An oiled pinion hangs under a gearbox and runs in a rack, in a shop full of grinding dust. It needs a guard on every side but the rack's.

Take the gearbox's end face and shaft axis as datum. The shaft is 40 mm across, and four M5 threads lie on a 62 mm circle at 45° to the rack's direction. The pinion is 67.7 mm over its teeth, which lie 52 to 78 mm from the face; its end screw reaches 89 mm. It is fitted after the guard, from the free end. The rack's teeth begin 29.8 mm from the axis, and a cover sheet 25 mm from the face comes within 24.8 mm of it. A 4 mm oil line arrives along the rack's direction. Keep within 110 mm diameter, so the unit passes its hole. There is no load but splashing oil. 200 a year.

It is a cup with one side missing. At 200 a year a mould wouldn't pay, and bending and welding sheet to this shape takes several steps. Printed from PA12 powder it is one piece, and nylon stands the oil.

The wall is 3 mm on an 82 mm outside diameter. The 76 mm bore lets the pinion in from the open end and leaves 4 mm round its teeth. The length of 92 mm covers the end screw.

A 4 mm floor takes the four M5 screws and has a 44 mm hole for the shaft. The first 17 mm stay a full ring, which holds the cup's shape and ends 8 mm above the cover sheet. Beyond that, everything more than 19 mm from the axis on the rack's side is cut away. That clears the sheet by 5.8 mm and the rack's teeth by 10.8 mm. The oil line's 4.2 mm hole is 60 mm from the face, beside the teeth. From a plain hole the oil would run down the wall, 4 mm short of the teeth, so the line reaches 3 mm past the bore, to 1 mm from them. A boss outside, 14 mm across and 12 mm long, holds it there with an M4 x 5 set screw on the side away from the rack. The screw's hole is printed at 3.3 mm and tapped. The fitter marks the line 18 mm from its end, pushes it in to the mark and tightens the screw lightly, so as not to crush it. The line's designer is asked to keep those 18 mm straight and to let the line end 35 mm from the axis. The boss's rim is 53.5 mm from the axis, within the 55 mm that the hole allows.

CAD program (FreeCAD, mm):

```python
"""Pinion guard. Surrounds the rail's pinion but for the side of the rack. Drawn upside down: z = 0 on the gearbox's end face, +z down the shaft, the rack toward -y."""

import math
import FreeCAD as App
import Part
from FreeCAD import Vector

CLEAR = {3: 3.4, 4: 4.5, 5: 5.5, 6: 6.6, 8: 9, 10: 11, 12: 13.5, 16: 18}
GEARBOX_NOSE_PCD = 62
PX = Vector(1, 0, 0)
PY = Vector(0, 1, 0)


def ring(pcd, count, start=0):
    return [(pcd / 2 * math.cos(a), pcd / 2 * math.sin(a)) for a in (math.radians(start + 360 * k / count) for k in range(count))]


PINION_GUARD_L, OIL_INLET = 92, Vector(41, 0, 60)
OIL_BOSS = (14, 12)  # diameter, and length outside the wall; it holds the oil line 1 from the teeth
GRIP_SCREW = Vector(OIL_INLET.x + OIL_BOSS[1] / 2, OIL_BOSS[0] / 2, OIL_INLET.z)  # its hole is printed at 3.3, then tapped M4

r = OIL_INLET.x
guard = Part.makeCylinder(r, PINION_GUARD_L)
guard = guard.cut(Part.makeCylinder(r - 3, PINION_GUARD_L, Vector(0, 0, 4)))
guard = guard.cut(Part.makeCylinder(22, 6, Vector(0, 0, -1)))
guard = guard.cut(Part.makeBox(3 * r, 60, PINION_GUARD_L, Vector(-1.5 * r, -49 - 30, 17)))

boss = Part.makeCylinder(OIL_BOSS[0] / 2, OIL_BOSS[1] + 2, OIL_INLET - PX * 2, PX)  # rooted in the wall, short of the bore
guard = guard.fuse(boss).removeSplitter()

holes = [Part.makeCylinder(CLEAR[5] / 2, 6, Vector(x, y, -1)) for x, y in ring(GEARBOX_NOSE_PCD, 4, 45)]
holes.append(Part.makeCylinder(4.2 / 2, OIL_BOSS[1] + 5, OIL_INLET - PX * 4, PX))
holes.append(Part.makeCylinder(3.3 / 2, OIL_BOSS[0] / 2 + 1, GRIP_SCREW + PY, -PY))
for hole in holes:
    guard = guard.cut(hole)

result = guard.removeSplitter()
Part.show(result)
```
